At a robot's shoulder, a loop of cables swings over the floor of a cast aluminium housing each time the joint moves. The floor needs a smooth lining there, so that the jackets don't wear through.

Datum is the midpoint between two M3 threads in the floor, 58 mm apart, with y pointing up the housing. The cables rub over a strip about 60 mm wide, up to y = 40 mm. A raised collar begins at y = 53 mm.

The cables come up through an opening 22 mm wide, whose upper edge is at y = 0. Above it sits a steel cable bracket, 39.6 mm wide, from y = -3.5 to 6.6 mm. The lining must leave both free. It carries no load beyond the rubbing. Quantity: 3,000 a year.

A cable jacket wants a smooth, soft face to slide on, and nothing here needs strength. Polypropylene sheet, 1.5 mm thick, gives that, and a steel-rule die cuts the outline, notch and holes in one stroke.

The plate is 70 × 52 mm with 4 mm corners. It runs from 5 mm below the threads to 47 mm above them, so it covers the rubbed strip and stops 6 mm short of the collar.

A notch in the lower edge, 46 mm wide and 13 mm deep, goes round the bracket. It clears the bracket by 3.2 mm on each side and 1.4 mm above, and leaves the cable opening free. The two legs beside the notch carry the 3.4 mm screw holes. Low button-head screws hold it, so the cables have little to catch on.

The model, in FreeCAD:

```python
"""Guard plate. The origin is the middle of its underside, 21 mm above the brief's datum; y points up the housing."""

import FreeCAD as App
import Part
from FreeCAD import Vector

CLEARANCE = {3: 3.4, 4: 4.5, 5: 5.5, 6: 6.6, 8: 9}
GUARD = (70, 52, 1.5)
GUARD_HOLES = ((-29, -21), (29, -21))
size = GUARD[:2]
corner = 4
thick = GUARD[2]
holes = [(CLEARANCE[3], GUARD_HOLES)]
windows = [((46, 26), 4, (0, -GUARD[1] / 2))]


def rounded_plate(length, width, radius, place=(0, 0)):
    """A plate centred on place, with its upright edges rounded."""
    x, y = place
    box = Part.makeBox(length, width, thick, Vector(x - length / 2, y - width / 2, 0))
    upright = [e for e in box.Edges if e.BoundBox.ZLength > thick / 2]
    return box.makeFillet(radius, upright)


plate = rounded_plate(*size, corner)
for diameter, places in holes:
    for x, y in places:
        plate = plate.cut(Part.makeCylinder(diameter / 2, thick, Vector(x, y, 0)))
for window, radius, place in windows:
    plate = plate.cut(rounded_plate(*window, radius, place))

result = plate
Part.show(result)
```
